A round-bodied service robot has a wheel at each side, behind an arch in its cover. This part closes the middle of the arch and carries a coloured ring.

Positions are from the robot's upright axis and the floor.
- The outside continues the body, whose radius is 249 mm at 66 mm height, 252 mm at 112 mm and 253 mm at 160 mm.
- Ring: centred at 108 mm height, 146 mm outside and 90 mm inside diameter. Its face lies 2.6 mm inside the body's surface. It is glued behind this part, with at least 6 mm of overlap and at least 15 mm of ring left in view.
- Bracket: 3 mm steel, outer face 234 mm from the axis, with two 4.5 mm holes 50 mm apart at 108 mm height. Screws come from the wheel's side.
- Shoes and chair legs knock against it.
- No screw may show.
- 2,000 a year; left and right should be the same.

The ring sets the size. A disc of 108 mm diameter covers it by 9 mm for the glue and leaves a 19 mm band in view.

The wall is 2.5 mm thick and follows the body's curve in both directions, which stiffens it against kicks. Its back then lies 0.1 mm from the ring, a glue film's worth.

Four bosses run from the wall in to the bracket's face, 14 to 15 mm long at 25 mm to each side of the centre, two at its height and two 28 mm above. Their 3.4 mm holes take 4.2 mm thread-forming screws from behind, so no screw head shows. But the boss walls are 2.8 mm thick at the root, where 60% of the wall, 1.5 mm, is the rule, and with plain holes they would leave sink marks on a smooth face. So the pins for the holes run 1 mm on into the wall, which leaves 1.5 mm before them, and the mould gives the face a fine texture to hide what sink is left. The face lies nearly square to the mould's opening, so the texture needs no more draft. The bosses widen toward the wall and leave the mould along the same line as the disc.

Two bosses at one height would be too weak for knocks: 100 N on the ring's lower edge, 73 mm below them, would bend each with 3.65 N m. At the 8.7 mm root that is 57 MPa, and ABS bears about 45 MPa. With the second pair 28 mm above, the same knock only pulls the upper screws, with 130 N each, or 2.5 MPa at the root. The upper roots stay about 2.5 mm inside the ring's bore. All four roots, and the floors of the holes, have a 0.6 mm radius.

The bracket hangs from a deck at 188 mm height, so it has room for the upper screws. Its designer is asked for two more 4.5 mm holes, 50 mm apart at 136 mm height.

With those four bosses ABS is tough enough for knocks, and at 2,000 a year a simple open-and-shut mould is justified. The shape is symmetrical left to right, so one moulding serves both sides.

The model, in FreeCAD, has all of this but the face's texture, which is the mould's:

```python
"""Hub cap."""

import math
import FreeCAD as App
import Part
from FreeCAD import Vector

DRAFT = 0.7
BASE_PROFILE = ((241, 24), (249, 66), (252, 112), (253, 160), (251, 200))
HUB_CAP_Z = 108
HUB_CAP_R = 54
CAP_WALL = 2.5
PILOT = 3.4
BOSS_D = 8.4
CAP_BRACKET_Y = 234
CAP_SCREW_X = 25
CAP_SCREW_RISE = 28  # from the lower screws to the upper ones, which keep a knock on the ring from bending the bosses
PIN_TIP = 1  # the pins for the holes run so far on into the wall, against sink marks
ROOT_R = 0.6
SIDES = (-1, 1)
CAP_SCREWS = [(s * CAP_SCREW_X, z) for z in (HUB_CAP_Z, HUB_CAP_Z + CAP_SCREW_RISE) for s in SIDES]
LENGTH = 60  # from the bosses' seats to well outside the wall


def tan(degrees):
    return math.tan(math.radians(degrees))


def inside(profile, inset):
    """Points of a smooth profile, moved inward by inset."""
    curve, steps = Part.BSplineCurve(), 5 * len(profile)
    curve.interpolate([Vector(0, r, z) for r, z in profile])
    first, last = curve.FirstParameter, curve.LastParameter
    points = []
    for k in range(steps + 1):
        p, t = curve.getD1(first + (last - first) * (k / steps))
        t.normalize()
        points.append(Vector(0, p.y - inset * t.z, p.z + inset * t.y))
    return points


def spun(points):
    """The solid of revolution inside a curve in the YZ plane."""
    curve = Part.BSplineCurve()
    curve.interpolate(points)
    start, end = points[0], points[-1]
    rest = Part.makePolygon([end, Vector(0, 0, end.z), Vector(0, 0, start.z), start])
    face = Part.Face(Part.Wire([curve.toShape()] + rest.Edges))
    return face.revolve(Vector(0, 0, 0), Vector(0, 0, 1), 360)


def base_body(inset):
    return spun(inside(BASE_PROFILE, inset))


def cones(r1, r2, within):
    """Drafted cones from the screws' seats up to a wall."""
    return [
        Part.makeCone(r1, r2, LENGTH, Vector(x, -CAP_BRACKET_Y, z), Vector(0, -1, 0)).common(within)
        for x, z in CAP_SCREWS
    ]


bosses = cones(BOSS_D / 2, BOSS_D / 2 + LENGTH * tan(DRAFT), base_body(CAP_WALL / 2))
pins = cones(PILOT / 2, PILOT / 2 - LENGTH * tan(DRAFT) * 0.8, base_body(CAP_WALL - PIN_TIP))

cap = Part.makeCylinder(HUB_CAP_R, LENGTH, Vector(0, -CAP_BRACKET_Y, HUB_CAP_Z), Vector(0, -1, 0))
cap = cap.common(base_body(0)).cut(base_body(CAP_WALL))
cap = cap.fuse(bosses).cut(pins).removeSplitter()

# the bosses' roots and the floors of their holes
roots = [
    e for e in cap.Edges
    if e.BoundBox.YMax < -CAP_BRACKET_Y - 1
    and any(math.hypot(e.CenterOfMass.x - x, e.CenterOfMass.z - z) < BOSS_D / 2 for x, z in CAP_SCREWS)
]
result = cap.makeFillet(ROOT_R, roots)
Part.show(result)
```
